We need the lower support for a robot thumb. The thumb's carrier turns about an upright axis just above this part, on an acetal bush: bore 4.5 mm, 2 mm long, its lower end 0.2 mm above your top face.

Take the datum on that top face, midway between two plates that stand 35 mm apart in x; y points to the thumb. The pivot axis is at (9.1, 0). M2 screws come through both plates at y −7.6 and 8, 2.5 mm below the face.

A wrist bolt's head, 10 mm across, rises through your space at (0, −0.9), leaning 5°, and stops 0.5 mm below the face at its highest edge. The wrist block lies 5.8 mm below the face at its nearest, but rises higher beyond y −14. Over it, between y −7.6 and 4.3, a ledge on each plate stands 2 mm inward; its top is 4.98 mm below the face at its highest edge. The plates end at y 12.9.

The thumb pushes the pivot sideways with about 21 N. Dry indoor use, 80 a year.

The part is a flat bar that spans the plates, with the pivot milled in one piece with it. A separate pin would need a press fit close to the bolt's hole. It is 35 mm long, 23 mm wide and 4.5 mm thick, which leaves 1.3 mm over the wrist block. The plates' ledges set the thickness: a 5 mm bar cuts 5 − 4.98 = 0.02 mm into them, while 4.5 mm leaves about 0.5 mm over them. The M2 threads lie 2.5 mm below the face, in line with the plates' screws, with 1 mm of metal under them.

The pivot is a stub of 4.4 mm diameter and 2 mm height. The 0.1 mm under the bush's bore allows for the bush closing when it is pressed in. At 21 N over about 1.2 mm of contact, after the chamfers, it bears 21 / (4.4 × 1.2) = 4 MPa, light for acetal on aluminium.

An 11.5 mm hole goes right through for the bolt head. It leaves about 1.2 mm between its edge and the stub.

Each end has two M2 threads, 5.8 mm deep, so the bar also ties the plates together. It is milled from 6061-T6 flat bar and black anodised.

The model, in build123d:

```python
"""Pivot bar. Carries the lower pivot of the thumb's carrier, and has a hole right through for the head of a wrist bolt."""

from functools import cache
from build123d import *

FAN = 5
THUMB_ROOT = (18.2, 19.3, -46)
NOSE = 8.8
LEAD_IN = 0.3
IDLER_D = 4.5
BUSH_SEAT = 2
STUB_D = IDLER_D - 0.1  # pressing closes the bush by 0.04
PLATE_GAP = 35
LET_IN = 0.4
FRONT = LET_IN - NOSE
BACK = FRONT + PLATE_GAP
CENTRE_X = (FRONT + BACK) / 2
WRIST_Z = -95
CUT_OUT = (-17.3, 1, -36.3)  # inner, upper and lower edge of a cut-out in one plate, from the thumb's root; the lower one is level with the bar's top face
BLOCK_LOW = 6
BLOCK_BOLTS = (-15, 15)
BOLT_ROOM = 11.5  # in the pivot bar, round the head of the wrist's ISO 4762 M6 bolt
BAR_T, BAR_SPAN, BAR_SCREWS = 4.5, (-10.5, 12.5), (-7.6, 8)  # the thickness clears the plates' ledges, 4.98 below the top face
BAR_SCREW_Z = -2.5  # from the top face, in line with the plates' screws
METRIC = {1.6: (0.35, 1.8, 3, 1.5), 2: (0.4, 2.2, 3.8, 1.5), 3: (0.5, 3.4, 5.5, 2.5), 6: (1, 6.6, 10, 5)}
THREAD_DEPTH = 5.8
X = Vector(1, 0, 0)
Z = Vector(0, 0, 1)
THUMB = Pos(THUMB_ROOT) * Rot(-FAN, 0, 0)
BAR = THUMB * Pos(CENTRE_X - THUMB_ROOT[0], 0, CUT_OUT[2])


def layer(sketch, z0, z1, mode=Mode.ADD):
    extrude(Pos(0, 0, z0) * sketch, z1 - z0, dir=Z, mode=mode)


def cut(sketch, z0, z1):
    layer(sketch, z0, z1, Mode.SUBTRACT)


@cache
def discs(d, *centres):
    with BuildSketch() as s:
        with Locations(*(centres or [(0, 0)])):
            Circle(d / 2)
    return s.sketch


def patch(x0, x1, y0, y1, r=0):
    with BuildSketch() as s:
        with Locations(((x0 + x1) / 2, (y0 + y1) / 2)):
            Rectangle(abs(x1 - x0), abs(y1 - y0))
        if r:
            fillet(s.vertices(), r)
    return s.sketch


def drill(d, at, along, depth):
    extrude(Plane(at, z_dir=along) * discs(d), depth, dir=along, mode=Mode.SUBTRACT)


def tap(d, at, along, depth):
    """A blind thread, with its core hole three pitches deeper."""
    pitch = METRIC[d][0]
    drill(d, at, along, depth)
    drill(d - pitch, at, along, depth + 3 * pitch)


def lead_in(part, d, z, size=LEAD_IN):
    """Chamfers the round edges of that diameter at that height."""
    chamfer([e for e in part.edges().filter_by(GeomType.CIRCLE) if abs(2 * e.radius - d) < 0.005 and abs(e.arc_center.Z - z) < 0.005], size)


def tap_ends(places, depth, width=PLATE_GAP):
    for y, z in places:
        for way in (-1, 1):
            tap(2, (-way * width / 2, y, z), X * way, depth)


head = (BAR.inverse() * Pos(CENTRE_X, BLOCK_BOLTS[1], WRIST_Z + BLOCK_LOW + 4)).position
with BuildPart() as p:
    layer(patch(-PLATE_GAP / 2, PLATE_GAP / 2, *BAR_SPAN), -BAR_T, 0)
    cut(discs(BOLT_ROOM, (0, head.Y)), -BAR_T, 0)
    layer(discs(STUB_D, (THUMB_ROOT[0] - CENTRE_X, 0)), 0, BUSH_SEAT)
    lead_in(p, STUB_D, BUSH_SEAT)
    tap_ends([(y, BAR_SCREW_Z) for y in BAR_SCREWS], THREAD_DEPTH)

result = p.part
```
